Seal the joint between a robot vacuum's air duct and its fan. The duct's flat top has a 30 mm hole and is 45.6 mm wide. The fan's flat underside, with a 26 mm inlet on the same axis, is held 2.8 mm above it by separate screws. Moulding tolerances can change that gap by a few tenths.

The fan draws up to 18.5 kPa and spins at about 60,000 rpm, so the joint must not leak, whistle or pass on much vibration. The air is filtered and dry. The piece is put on the duct before the fan is lowered onto it. One per robot, 200,000 a year.

The gap varies and the fan hums, so the seal has to be soft. Foam cut on a steel-rule die is the cheapest form of it, and needs hardly any tooling.

I take 4 mm closed-cell EPDM foam. Open cells, squeezed this little, would let air through the rim. The 2.8 mm gap squeezes it by 30%, so it still seals if the gap opens by a few tenths, and it doesn't push hard on the fan's screws.

The bore is 30 mm, the same as the duct's hole, and stands 2 mm clear of the fan's inlet all round, so no foam hangs in the air stream. The outside is 42 mm, which stays on the duct's flat top. That leaves a rim 6 mm wide, stiff enough not to be drawn inward, with room for the glue that holds it while the fan goes on.

CAD program (FreeCAD, mm):

```python
"""Fan gasket."""

import FreeCAD as App
import Part
from FreeCAD import Vector

GASKET = (4, 42, 30)  # squeezed to 2.8

outer = Part.makeCylinder(GASKET[1] / 2, GASKET[0])
inner = Part.makeCylinder(GASKET[2] / 2, GASKET[0])
gasket = outer.cut(inner)

result = gasket
Part.show(result)
```
